Please design the mount for a bought position switch on a robot's base. Cams on the turning frame press its plungers. Origin: a point on the base's flat deck, x outward from the robot's axis.

The deck has two M6 threads at x = −28, y = ±62. Its rim runs obliquely, from about x = 10 at y = 25 to x = 39 at y = −25, and beyond it the space is free. The switch covers x = −25 to 58, y = ±45. Its two M6 threads open downward, at x = 45, y = ±25. Its underside must stand 6 to 7 mm above the deck for the plungers to meet the cams. Inward of x = −41 the cams sweep 19 mm above the deck.

Plunger forces are light, but the switch must not shift. Dusty hall; 1,500 a year.

The switch is screwed from below, which a solid deck doesn't allow. A flat plate solves it: it is screwed to the deck at its inner end and overhangs the rim at its outer end, where the switch's screws go in from underneath.

The plate is 6.35 thick, which sets the switch at its height without packing and keeps the short overhang stiff. It measures 104 x 148, from x = −42 to 62 and y = ±74, so the deck screws at y = ±62 lie outside the switch's body and can be reached with the switch in place. At y = −25 the head of a cap screw would clear the rim by only about 0.5 mm. The rim is cast and varies by more than that, and shifting the switch inward uses the gap up too, so the head could foul. The two outer holes are therefore countersunk from below, 90° and 13.5 mm wide, for M6 countersunk screws that lie flush.

It is laser-cut from mild steel, countersunk, tumbled and zinc-plated, with 8 mm corners. All four holes are 7 mm for M6. The countersinks centre the outer screws, so the deck holes alone let the switch be shifted a little toward its cams before tightening, 0.5 mm each way.

CAD program (CadQuery, mm):

```python
"""Switch plate."""

import cadquery as cq

SWITCH_PLATE = 6.35
BASE_SCREWS = [(-28, -62), (-28, 62)]
SWITCH_SCREWS = [(45, -25), (45, 25)]
SINK_D = 13.5  # 90 degree countersinks from below: the screws lie flush, clear of the base's cast rim

plate = (
    cq.Workplane("XY")
    .moveTo(10, 0)
    .rect(104, 148)
    .extrude(SWITCH_PLATE)
    .edges("|Z")
    .fillet(8)
    .faces(">Z")
    .workplane(origin=(0, 0, 0))
    .pushPoints(BASE_SCREWS)
    .hole(7)
    .faces("<Z")
    .workplane(origin=(0, 0, 0))
    .pushPoints(SWITCH_SCREWS)
    .cskHole(7, SINK_D, 90)
)

result = plate
```
